We need a short shaft that takes torque from a gearmotor's coupling to a 100 mm robot wheel. Each robot has two, so 20 a year.

Positions along the shaft, from the robot's centreline outward:

- Coupling hub: 8 mm bore, x 111.5 to 120.5, M4 set screw at 116. The spider lies inboard of 111.5 and must not be touched.
- Two 608 bearings, 8 mm bore, outer faces at 122 and 140. Their inner rings are 12 mm across, with a spacer between them. The shaft is pushed in from the wheel side.
- Wheel hub: 10 mm bore, x 141.5 to 151.5, with a keyway for a 3 x 3 x 8 key. An M4 screw and washer clamp it from outside.

It must stay put endwise. Peak torque is 2.5 N m; the wheel takes 200 N upward at x 134 and 140 N sideways at the floor, which may be wet.

Torque, wet floors and tight bearing seats call for a turned stainless shaft; 303 cuts cleanly. It is 39 mm long, from x 112 to 151, so it clears the spider and ends 0.5 mm short of the hub's face. The washer therefore clamps the hub, not the shaft.

Only the 18 mm journal under the bearings is ground to a light press fit. The end before it is 0.02 mm under 8 mm, so it slides through both bearings and leads the journal in. A 12 mm collar stops against the outer bearing, and a clip groove holds the inner one.

The coupling end has a flat for the set screw. The 10 mm wheel seat has a milled keyseat 1.8 mm deep and an M4 thread in its end.

A sideways skid loads the shaft hardest, at the collar. The M4 thread reaches in that far, so the 8 mm section counts with a 4 mm bore: (140 N x 50 mm + 200 N x 6 mm) / 47.1 mm³ = 174 MPa, where this steel yields at about 240.

The model, in FreeCAD:

```python
"""Axle. Only the journal is tight in the bearings; the end before it slides through them and leads it in."""

import FreeCAD as App
import Part
from FreeCAD import Vector

AXLE_D, COLLAR_D, SEAT_D, FLAT = 8, 12, 10, 0.5
WEB_X, HUB_L, AXLE_FLAT_L = 141.5, 10, 8  # the rim is a cup, so that the tyre runs over its bearings
KEY_W, KEY_L, KEY_SUNK = 3, 8, 1.8
CLIP_GROOVE_D, CLIP_T = 6, 0.7
BLOCK_X = 123.5
BLOCK_T = 15
F608 = (8, 22, 7, 25, 1.5, 12)  # bore, outside, width, flange, flange width, inner ring
K5 = 0.005
SLIP = 0.02  # a ground end that slides through a bearing, or into a hub (f6)
MOTOR_X = 83
MOTOR_SHAFT_L = 21
COUPLING_L = 25
SHAFT_IN = 8.5
COUPLING_X = MOTOR_X + MOTOR_SHAFT_L - SHAFT_IN
AXLE_X = COUPLING_X + COUPLING_L - SHAFT_IN
LEFT = Vector(-1, 0, 0)


def block(x0, x1, y0, y1, z0, z1):
    return Part.makeBox(x1 - x0, y1 - y0, z1 - z0, Vector(x0, y0, z0))


def slot(centre, length, width, depth):
    """A round-ended slot along x, from its floor's centre up."""
    a, b = (length - width) / 2, width / 2
    edges = [
        Part.LineSegment(Vector(-a, -b, 0), Vector(a, -b, 0)).toShape(),
        Part.Arc(Vector(a, -b, 0), Vector(a + b, 0, 0), Vector(a, b, 0)).toShape(),
        Part.LineSegment(Vector(a, b, 0), Vector(-a, b, 0)).toShape(),
        Part.Arc(Vector(-a, b, 0), Vector(-a - b, 0, 0), Vector(-a, -b, 0)).toShape(),
    ]
    return Part.Face(Part.Wire(edges)).extrude(Vector(0, 0, depth)).translated(centre)


def turn_x(points):
    """Revolves (x, radius) about the x axis."""
    corners = [Vector(x, radius, 0) for x, radius in points]
    face = Part.Face(Part.makePolygon(corners + corners[:1]))
    return face.revolve(Vector(0, 0, 0), Vector(1, 0, 0), 360)


CLIP_X = BLOCK_X - F608[4] - CLIP_T
COLLAR_X = BLOCK_X + BLOCK_T + F608[4]
AXLE_END = WEB_X + HUB_L - 0.5
KEY_X = (WEB_X + AXLE_END) / 2
END_TAP, END_DRILL = 11, 14  # M4 in the axles' ends

r, end_r, seat_r, groove = (AXLE_D + K5) / 2, (AXLE_D - SLIP) / 2, (SEAT_D - SLIP) / 2, CLIP_GROOVE_D / 2
axle = turn_x([(AXLE_X, 0), (AXLE_X, end_r - 0.5), (AXLE_X + 0.5, end_r), (CLIP_X - 0.05, end_r), (CLIP_X - 0.05, groove), (CLIP_X + CLIP_T, groove), (CLIP_X + CLIP_T, r), (COLLAR_X, r),
               (COLLAR_X, COLLAR_D / 2), (WEB_X, COLLAR_D / 2), (WEB_X, seat_r), (AXLE_END - 0.4, seat_r), (AXLE_END, seat_r - 0.4), (AXLE_END, 0)])
axle = axle.cut(block(AXLE_X, AXLE_X + AXLE_FLAT_L, -r, r, AXLE_D / 2 - FLAT, r))
axle = axle.cut(slot(Vector(KEY_X, 0, SEAT_D / 2 - KEY_SUNK), KEY_L, KEY_W, KEY_W))  # DIN 6885 A 3 x 3 x 8
axle = axle.cut(Part.makeCylinder(4 / 2, END_TAP, Vector(AXLE_END, 0, 0), LEFT))
axle = axle.cut(Part.makeCylinder(3.3 / 2, END_DRILL, Vector(AXLE_END, 0, 0), LEFT))

result = axle.removeSplitter()
Part.show(result)
```
